An energy chain rolls behind a machine beam and must be towed by the carriage on top. Design the arm between them.

Take the carriage's rear edge as zero, with distances rearward positive. The arm lies on the carriage's flat top, where two M6 threads wait on one line at −25 and −45. The chain's end bracket and cable cleat, 108 mm long and 16 mm wide, lie on the arm with their long side along it. Their middle is at +205, and their two M5 screws are 90 mm apart, put in from above.

The carriage runs at 800 mm/s. Allow 30 N at the cleat in any direction. Hands reach this area when cables are changed. Ten a year, indoors.

A straight flat arm does the job, because the carriage top and the cleat can share one level. It is laser-cut from 8 mm S235, 40 mm wide and 320 mm long, with 5 mm corner radii.

At the carriage edge, 30 N on a 205 mm lever gives 6.2 N m. The section modulus is 40 x 8² / 6 = 427 mm³, so the stress is only 14 MPa. Stiffness matters more, and the cleat dips about 0.25 mm.

The 8 mm thickness also gives the cleat's M5 screws a full thread without nuts, so cables can be changed from above with one key. The two root holes are 6.6 mm clearance for M6. Its outline gets a 0.3 mm break, brushed by hand, and the arm is powder-coated.

CAD program (CadQuery, mm):

```python
"""X tow arm. x = 0 is its front end, 60 mm in front of the carriage's rear edge; x points rearward, and z = 0 is the carriage's top.
X_TOW_ROOT, X_TOW_SCREW_YS and X_LANES_Y are measured from a line 155 mm in front of that edge."""

import cadquery as cq

M5 = 5
M6_CLEAR = 6.6  # ISO 273
EDGE_BREAK = 0.3
CLEAT_SCREWS = 90
TOW_W = 40
TOW_T = 8
X_TOW_ROOT = 95
X_TOW_SCREW_YS = (110, 130)
X_LANES_Y = 360

chain_x = X_LANES_Y - X_TOW_ROOT
X_TOW_HOLES = {
    "root": [(y - X_TOW_ROOT, 0) for y in X_TOW_SCREW_YS],
    "chain": [(chain_x - CLEAT_SCREWS / 2, 0), (chain_x + CLEAT_SCREWS / 2, 0)],
}
length = X_TOW_HOLES["chain"][-1][0] + 10

result = (
    cq.Workplane("XY")
    .box(length, TOW_W, TOW_T, centered=(False, True, False))
    .edges("|Z")
    .fillet(5)
    .faces("|Z")
    .edges()
    .chamfer(EDGE_BREAK)
    .faces(">Z")
    .workplane(origin=(0, 0, TOW_T))
    .pushPoints(X_TOW_HOLES["root"])
    .hole(M6_CLEAR)
    .faces(">Z")
    .workplane(origin=(0, 0, TOW_T))
    .pushPoints(X_TOW_HOLES["chain"])
    .hole(M5)
)
```
